This piece carries a small servo motor on its machine and holds the front bearing. Sizes in mm; z runs rearward from the mounting face, y up.

- Machine: pilot 60 j6 x 2.5; four M5 screws on a 75 circle at 45°, heads 8.5, driven from behind.
- Bearing 32 x 10, front face at z = 6, locked both ways; 217 N radial.
- Stator face at z = 24.2, 67 square. Its sleeve, 56.98 across, enters 15.2 and must centre on the bearing. The winding in it leaves a hollow 39.2 across, up to z = 19.9.
- O-ring 57 x 1.2 at the stator face.
- Four M5 tie screws at x ±29.2, y ±16.6; heads 8.5 x 3.5, below the mounting face.
- Two 5 mm pins at x ±16.6, y +29.2, entering 4.75.
- Optional shaft seal 28 x 4, ahead of a circlip at z = 5.
- Conducts the motor's heat; about 103 °C. 5,000 a year.

The piece must centre three things on one axis and pass heat to the machine. A380 die casting gives the hollow, ribs and notches at this volume; only the fits, faces and holes are machined.

The bearing seat (31.98) and the sleeve's bore (57, 15.8 deep) are turned together, so the stator follows the bearing. A shoulder at z = 6 and a circlip groove behind the seat lock the bearing. Its boss is 37.6 across and ends at z = 19.3, inside the winding's hollow. Four ribs tie it to the wall.

The flange is 8 thick. Behind it the corners are cut back to 21.3 from the axis, which leaves about 1 mm beside the M5 heads. Notches 5.4 deep sink the tie-screw heads 1.9 below the face, and cut slightly into the pilot.

The O-ring's recess is 0.95 deep, a squeeze of 21%. The seal's seat stops at z = 4.5, 0.5 short of the circlip. The pin holes are 5.3, since the pins only set the angle.

The part in build123d (millimetres):

```python
"""Front housing."""

from functools import cache
from math import cos, radians, sin, tan
from build123d import *

FRAME = 67
HALF = FRAME / 2
SCALLOP, SCALLOP_R = 21.3, 5  # the corner reliefs that let a key reach the mounting bolts
EDGE_R = 1
SKIN_DRAFT = 0.6
CORE_DRAFT = 1.5
STOCK = 0.5  # on the machined faces of the die castings
FLANGE_T, FLANGE_CLIP = 8, 3
PILOT_D, PILOT_H = 60, 2.5
MOUNT_D, MOUNT_CIRCLE = 5.8, 75
MOUNTS = [(MOUNT_CIRCLE / 2 * cos(radians(a)), MOUNT_CIRCLE / 2 * sin(radians(a))) for a in (45, 135, 225, 315)]
DRILL_POINT = 140
LEAD_IN = 0.5
TIE_X = 29.2
TIE_Y = 16.6
TIE_HOLE_D = 5.3
TIES = [(sx * TIE_X, sy * TIE_Y) for sx, sy in ((1, 1), (-1, 1), (-1, -1), (1, -1))]
NOTCH_W = 10
NOTCH_DEPTH = 5.4
PIN_DEPTH = 6.5
COLUMNS = [(y, x) for x, y in TIES]  # the thick places above and below, which are cored out
PINS = [(x, y) for x, y in COLUMNS if y > 0]  # both above, so that neither housing goes on upside down
CORED_D = 4.6
PIN_DRAFT = 1
STACK_Z = 24.2
REGISTER_D = 57
SLEEVE_L = 15.2
FRONT_REGISTER_L = SLEEVE_L + 0.6
GLAND_W = 1.5
GLAND_H = 0.95
BODY_RING_D = REGISTER_D
FRONT_BEARING, FRONT_BEARING_Z = (12, 32, 10), 6
FRONT_SEAT_D = FRONT_BEARING[1] - 0.02  # N7
COLLAR_Z = FRONT_BEARING_Z + FRONT_BEARING[2]
BORE_CLIP_D = 33.7
BORE_CLIP_T = 1.2
CLIP_PLAY = 0.1
RECESS_D, RECESS_DEPTH, SEAL_SEAT_D = 30, 2.8, 28
SEAL_STOP_Z, SEAL_STOP_D = 4.5, 26  # the optional lip seal, 12 x 28 x 4, stops here, 0.5 short of the shaft's circlip
CAVITY_D, FRONT_FLOOR_Z = 56.5, 2
FRONT_BOSS_D, FRONT_BOSS_Z = 37.6, 19.3
RIB_T, RIB_Z, PAD_R = 2.6, 8, 7.2
ON_FACE = (Align.CENTER, Align.CENTER, Align.MIN)


def figure(corners, plane=Plane.XY):
    """A closed outline through corners (x, y) or (x, y, radius)."""
    with BuildSketch(plane) as sketch:
        Polygon(*[corner[:2] for corner in corners], align=None)
        for corner in corners:
            if len(corner) > 2:
                fillet(sketch.vertices().sort_by_distance((*corner[:2], 0))[0], corner[2])
    return sketch.sketch


def section(corners):
    """The half section (r, z) of a round piece."""
    return figure(corners, Plane.XZ)


def disc(d, at=(0, 0)):
    with BuildSketch() as sketch:
        with Locations(at):
            Circle(d / 2)
    return sketch.sketch


def both_sides(right):
    """A whole outline from its right half, which runs from the bottom to the top."""
    return right + [(-x, *rest) for x, *rest in reversed(right) if x]


def drafted(sketch, wide, narrow, angle):
    """A prism that has the sketch's size at z = wide, and tapers from there to z = narrow."""
    way = 1 if narrow > wide else -1
    with BuildPart() as prism:
        extrude(Pos(0, 0, wide) * sketch, abs(narrow - wide), dir=(0, 0, way))
        walls = prism.faces().sort_by(Axis.Z)[1:-1]
        draft(walls, Plane((0, 0, wide), z_dir=(0, 0, way)), angle)
    return prism.part


def point_length(d):
    return d / 2 / tan(radians(DRILL_POINT / 2))


def blind_hole(d, depth):
    """A drilled hole along +Z."""
    with BuildPart() as hole:
        revolve(section([(0, 0), (d / 2, 0), (d / 2, depth), (0, depth + point_length(d))]), Axis.Z)
    return hole.part


def scalloped_corner(inset=0, edge=EDGE_R):
    """The lower right corner of the body."""
    side, wall = HALF - inset, SCALLOP - inset
    return [(wall, -side, edge), (wall, -wall, SCALLOP_R + inset), (side, -wall, edge)]


def upper(corners):
    return [(x, -y, *rest) for x, y, *rest in reversed(corners)]


def waist_corners():
    """Front housing and stack: all four corners are scalloped."""
    return scalloped_corner() + upper(scalloped_corner())


def cored_holes(places, d, mouth, bottom):
    with BuildPart() as holes:
        for place in places:
            add(drafted(disc(d, place), mouth, bottom, PIN_DRAFT))
    return holes.part


def mouth_corners(z, way, length):
    """Where a housing meets the stack: its face, the O-ring's recess and the bore for the register sleeve."""
    gland, bore = BODY_RING_D / 2 + GLAND_W, REGISTER_D / 2
    steps = [(0, -2), (FRAME, -2), (FRAME, 0), (gland, 0), (gland, GLAND_H), (bore + 0.3, GLAND_H), (bore, GLAND_H + 0.3),
             (bore, length), (bore - 2, length), (bore - 2, 1), (0, 1)]
    return [(r, z + way * depth) for r, depth in steps]


def lean(length, angle=CORE_DRAFT):
    return length * tan(radians(angle))


@cache
def front_cavity():
    """The hollow of the front housing as cast: room for the end turns round a ribbed bearing boss"""
    face, mouth, step = SEAL_STOP_Z - STOCK, STACK_Z + STOCK, FRONT_BEARING_Z + STOCK
    wall, boss = CAVITY_D / 2, FRONT_BOSS_D / 2
    seat, stop = FRONT_BEARING[1] / 2 - 0.3, SEAL_STOP_D / 2 - 0.3
    with BuildPart() as cavity:
        revolve(section([
            (0, mouth), (wall, mouth), (wall - lean(mouth - FRONT_FLOOR_Z), FRONT_FLOOR_Z, 1.5),
            (boss + lean(FRONT_BOSS_Z - FRONT_FLOOR_Z), FRONT_FLOOR_Z, 1.5), (boss, FRONT_BOSS_Z, 0.8), (seat, FRONT_BOSS_Z),
            (seat - lean(FRONT_BOSS_Z - step), step), (stop, step), (stop - lean(step - face, 3), face), (0, face)]), Axis.Z)
        rib = figure([(boss - 1, -RIB_T / 2), (wall + 1, -RIB_T / 2), (wall + 1, RIB_T / 2), (boss - 1, RIB_T / 2)])
        with PolarLocations(0, 4):
            add(drafted(rib, FRONT_FLOOR_Z - 1, RIB_Z, 2), mode=Mode.SUBTRACT)
        # A pad behind each notch
        for tie in TIES:
            add(drafted(disc(2 * PAD_R, tie), FRONT_FLOOR_Z - 1, NOTCH_DEPTH + 2.5, 2), mode=Mode.SUBTRACT)
        add(cored_holes(TIES, CORED_D, mouth, NOTCH_DEPTH))
        add(cored_holes(COLUMNS, CORED_D, mouth, FRONT_FLOOR_Z + 0.5))
    return cavity.part


@cache
def front_skin():
    """The outside of the front housing as cast; the die parts at the back of the flange."""
    face, clip = -PILOT_H - STOCK, HALF - FLANGE_CLIP
    flange = both_sides([(clip, -HALF, EDGE_R), (HALF, -clip, EDGE_R), (HALF, clip, EDGE_R), (clip, HALF, EDGE_R)])
    with BuildPart() as skin:
        add(drafted(figure(flange), FLANGE_T, -STOCK, SKIN_DRAFT))
        add(drafted(disc(PILOT_D + 2 * STOCK + 0.2), -STOCK, face, 2))
        add(drafted(figure(both_sides(waist_corners())), FLANGE_T, STACK_Z + STOCK, SKIN_DRAFT))
        add(drafted(disc(SEAL_SEAT_D - 0.6), face, SEAL_STOP_Z - STOCK, 3), mode=Mode.SUBTRACT)
        # The notches for the heads of the tie screws
        for x, y in TIES:
            with BuildSketch(mode=Mode.PRIVATE) as notch:
                SlotCenterPoint((1.2 * x, y), (x, y), NOTCH_W + 0.3)
            add(drafted(notch.sketch, face - 1, NOTCH_DEPTH, 2), mode=Mode.SUBTRACT)
    return skin.part


def flange_face_corners():
    """The turned mounting face with its pilot."""
    r = PILOT_D / 2
    return [(0, -PILOT_H), (r - LEAD_IN, -PILOT_H), (r, LEAD_IN - PILOT_H), (r, 0), (FRAME, 0), (FRAME, -5), (0, -5)]


def front_bore_corners():
    """Recess, empty seat for a shaft seal with its stop, bearing seat and circlip groove."""
    recess, seal, stop, seat, groove = RECESS_D / 2, SEAL_SEAT_D / 2, SEAL_STOP_D / 2, FRONT_SEAT_D / 2, BORE_CLIP_D / 2
    floor, groove_end = RECESS_DEPTH - PILOT_H, COLLAR_Z + BORE_CLIP_T + CLIP_PLAY
    return [(0, -PILOT_H), (recess + 0.3, -PILOT_H), (recess, 0.3 - PILOT_H), (recess, floor), (seal + 0.3, floor), (seal, floor + 0.3),
            (seal, SEAL_STOP_Z), (stop, SEAL_STOP_Z), (stop, FRONT_BEARING_Z), (seat, FRONT_BEARING_Z), (seat, COLLAR_Z), (groove, COLLAR_Z),
            (groove, groove_end), (seat, groove_end), (seat, FRONT_BOSS_Z - LEAD_IN), (seat + LEAD_IN, FRONT_BOSS_Z), (0, FRONT_BOSS_Z)]


with BuildPart() as housing:
    add(front_skin())
    add(front_cavity(), mode=Mode.SUBTRACT)
    for corners in (flange_face_corners(), front_bore_corners(), mouth_corners(STACK_Z, -1, FRONT_REGISTER_L)):
        revolve(section(corners), Axis.Z, mode=Mode.SUBTRACT)
    with Locations(*MOUNTS):
        Cylinder(MOUNT_D / 2, FLANGE_T, align=ON_FACE, mode=Mode.SUBTRACT)
    with Locations(*TIES):
        Cylinder(TIE_HOLE_D / 2, STACK_Z, align=ON_FACE, mode=Mode.SUBTRACT)
    with Locations(*[Location((x, y, STACK_Z), (180, 0, 0)) for x, y in PINS]):
        add(blind_hole(TIE_HOLE_D, PIN_DEPTH), mode=Mode.SUBTRACT)

result = housing.part
```
